- Strength member inside the plastic head of a tow tractor's tiller, which has a loop grip on each side.
- Datum: the tiller arm's axis, distances along it from its bend.
- The arm is a steel tube of 31.75 mm that ends at 222 mm. Two 6 mm pins cross it at 152 and 208 mm.
- Each grip's centreline runs through (397, 25), (397, 122), (290, 122) and (238, 25), along and sideways, with 42 mm bends. The grips are 26 mm in diameter inside.
- The shells' M4 screws pass at 170, 234 and 397 mm, 24 mm to each side.
- A throttle case 36 × 44 mm sits at 346 mm, on the axis. A switch at the tip begins at 408 mm.
- Load: 400 N square to the head, on one grip at (346, 122).
- 120 a year.

Plastic grips alone would crack under a leaning driver, so steel has to follow them all the way round. A flat plate can do that in one piece: 12.7 mm S355, cut by laser as a loop that is open toward the arm.

The strip is 21.5 mm wide. Its diagonal is 25 mm, which just fits the grips' 26 mm bore. The middle stays open for the throttle, and the front bar ends right behind the tip switch.

At the arm the loop becomes a fork, with a prong each side of the tube, cross-drilled in a jig for the two pins. The prongs are the weakest place, 14.85 mm wide with a 6 mm hole. If one took the whole lean, it would see 400 × 138 mm = 55 Nm on 357 mm³. That is 155 MPa, or about 200 with the twist, against a yield of 355. Ordinary S235 would leave little in hand.

The slot between the prongs is 32.3 mm wide, 0.55 mm over the bare tube. The tube's paint takes up about 0.15 mm and a laser strays by some 0.2 mm in plate this thick, which still leaves 0.2 mm to slide the plate on. With only 0.1 mm over the bare tube, many plates would not go on.

Six 4.5 mm holes let the shells clamp onto the plate.

CAD program (FreeCAD, mm):

```python
"""Tiller spine. Takes a lean on a grip into the core, steel on steel; the shells are clamped on it."""

import math

import FreeCAD as App
import Part
from FreeCAD import Vector


def sin(angle):
    return math.sin(math.radians(angle))


def tan(angle):
    return math.tan(math.radians(angle))


def grid(us, vs):
    return [(u, v) for u in us for v in vs]


def both(value):
    return (-value, value)


THICK = 12.7
CLEAR = {3: 3.4, 4: 4.5, 5: 5.5, 6: 6.6, 8: 9, 10: 11, 12: 13.5}
CORE_D = 31.75
SLOT_PLAY = 0.55  # room for the tube's paint and the laser's scatter
SHELL_BOSSES = {170: 32.4, 234: 41.5, 397: 38.5}
SHELL_SCREWS = grid(SHELL_BOSSES, both(24))
GRIP_PATH, GRIP_R = [(397, 25), (397, 122), (290, 122), (238, 25)], 42
SPINE_W, FORK_X, FORK_Y = 21.5, 140, 31  # a steel plate runs round both grips and forks over the core
CROSS_PINS = (152, 208)
CROSS_PIN_D = 6


def outline(corners, z):
    """A face at height z through corners (u, v, radius)."""
    spots = [Vector(u, v, z) for u, v, _ in corners]
    bends = []
    for k, ((_, _, radius), here) in enumerate(zip(corners, spots)):
        back = (spots[k - 1] - here).normalize()
        on = (spots[(k + 1) % len(spots)] - here).normalize()
        half = math.degrees(back.getAngle(on)) / 2
        crown = here + (back + on).normalize() * (radius / sin(half) - radius)
        bends.append((here + back * (radius / tan(half)), crown, here + on * (radius / tan(half))))
    edges = []
    for (_, _, last), (first, crown, then) in zip(bends[-1:] + bends, bends):
        if (first - last).Length > 1e-6:
            edges.append(Part.LineSegment(last, first).toShape())
        edges.append(Part.Arc(first, crown, then).toShape())
    return Part.Face(Part.Wire(edges))


def spine_blank():
    (bar, _), (_, reach), (knee, _), (root_x, root_y) = GRIP_PATH
    slant, slot = math.degrees(math.atan2(reach - root_y, knee - root_x)), (CORE_D + SLOT_PLAY) / 2

    def edge(out, y):
        """Along the outer (1) or inner (-1) side of the right grip, from the fork at y to the cross bar."""
        off = out * SPINE_W / 2
        return [
            (FORK_X, y, 2),
            (root_x + (y - root_y) / tan(slant) - off / sin(slant), y, 8),
            (knee - off * tan(slant / 2), reach + off, GRIP_R + off),
            (bar + off, reach + off, GRIP_R + off),
        ]

    def flipped(corners):
        return [(x, -y, r) for x, y, r in reversed(corners)]

    outer, inner = edge(1, FORK_Y), edge(-1, slot)
    corners = outer + flipped(outer) + flipped(inner)[::-1] + inner[::-1]
    plate = outline(corners, -THICK / 2).extrude(Vector(0, 0, THICK))
    screws = [Part.makeCylinder(CLEAR[4] / 2, THICK, Vector(x, y, -THICK / 2)) for x, y in SHELL_SCREWS]
    return plate.cut(screws)


pins = [
    Part.makeCylinder(CROSS_PIN_D / 2, 2 * FORK_Y, Vector(x, FORK_Y, 0), Vector(0, -1, 0))
    for x in CROSS_PINS
]

result = spine_blank().cut(pins)
Part.show(result)
```
